The belt of a bench shaker is tensioned by sliding its motor. This part carries the motor and slides on the steel chassis.
- Datum: motor axis, chassis top z = 0; the belt runs along y.
- Motor: 92 mm across, 47 high, 1.7 kg, shaft down, with four M4 threads at 30 mm radius on the diagonals. It gives off 51 W.
- A fixed deck lies at z = 53.4.
- The chassis has an opening 142 mm wide and 166 long, and slots for M6 screws at (±81, ±45). These can be turned only from below.
- A fan wheel turns in the opening, its top at z = −1.6, and draws air down between 46 and 67 mm radius. Its screw heads, within 13 mm of the axis, reach z = 0.
- An M8 × 1 speed sensor at (40, 40) looks down at the fan and needs its height set.
- Rooms reach 50 °C; 1,000 pieces a year.

Besides holding the motor, this plate can help to cool it. Aluminium carries heat from the motor's end face out into the air stream, and a flat blank is simply laser-cut.

Height limits the thickness: the 47 mm motor leaves 6.4 mm below the deck. With 3.42 mm sheet, 3 mm of air remains above the motor.

At 184 × 144 mm the plate overlaps the chassis opening by 21 mm on the left and the right. Four windows between 48 and 66 mm radius let about 5,000 mm² of air past the motor to the fan. Between them, spokes 20 mm wide run along the diagonals. One holds the sensor's M8 × 1 thread, with 6 mm of metal on each side, and turning the sensor sets its gap.

The motor's screws are countersunk from below, as the fan passes 1.6 mm under them. A 32 mm hole in the middle clears the fan's own screw heads. The four corner holes, 8.7 mm, take M6 clinch nuts, so the locking screws need no spanner above.

CAD program (CadQuery, mm):

```python
"""Motor plate."""

from math import asin, cos, degrees, radians, sin
import cadquery as cq

MOTOR_D = 92
MOTOR_R = 30
PLATE, PLATE_T, PLATE_SCREWS = (184, 144), 3.42, [(x, y) for x in (-81, 81) for y in (-45, 45)]
FAN_R = 67
SENSOR_AT = (40, 40)
CLINCH_HOLE = {3: 4.2, 4: 5.4, 6: 8.7}
SINK, SUNK_HOLE = {3: 6.72, 4: 8.96, 5: 11.2}, 4.8  # ISO 10642 heads; the hole under an M4 head in sheet
MOTOR_HOLES = [(MOTOR_R * cos(radians(a)), MOTOR_R * sin(radians(a))) for a in (45, 135, 225, 315)]


def window():  # for the cooling air, between four spokes
    inner, outer = MOTOR_D / 2 + 2, FAN_R - 1

    def corner(r, side):
        a = radians(45 - degrees(asin(10 / r)))  # the spokes are 20 wide
        return r * cos(a), side * r * sin(a)

    return (
        cq.Workplane("XY")
        .moveTo(*corner(inner, -1))
        .lineTo(*corner(outer, -1))
        .threePointArc((outer, 0), corner(outer, 1))
        .lineTo(*corner(inner, 1))
        .threePointArc((inner, 0), corner(inner, -1))
        .close()
        .extrude(PLATE_T)
        .edges("|Z")
        .fillet(3)
    )


plate = cq.Workplane("XY").box(*PLATE, PLATE_T, centered=(True, True, False)).edges("|Z").fillet(6)
for turn in (0, 90, 180, 270):
    plate = plate.cut(window().rotate((0, 0, 0), (0, 0, 1), turn))

plate = (
    plate.faces(">Z")
    .workplane(origin=(0, 0, 0))
    .hole(2 * 16)
    .pushPoints(PLATE_SCREWS)
    .hole(CLINCH_HOLE[6])
    .pushPoints([SENSOR_AT])
    .hole(2 * 4)
)
plate = (
    plate.faces("<Z")
    .workplane(origin=(0, 0, 0))
    .pushPoints(MOTOR_HOLES)
    .cskHole(SUNK_HOLE, SINK[4], 90)
)

result = plate
```
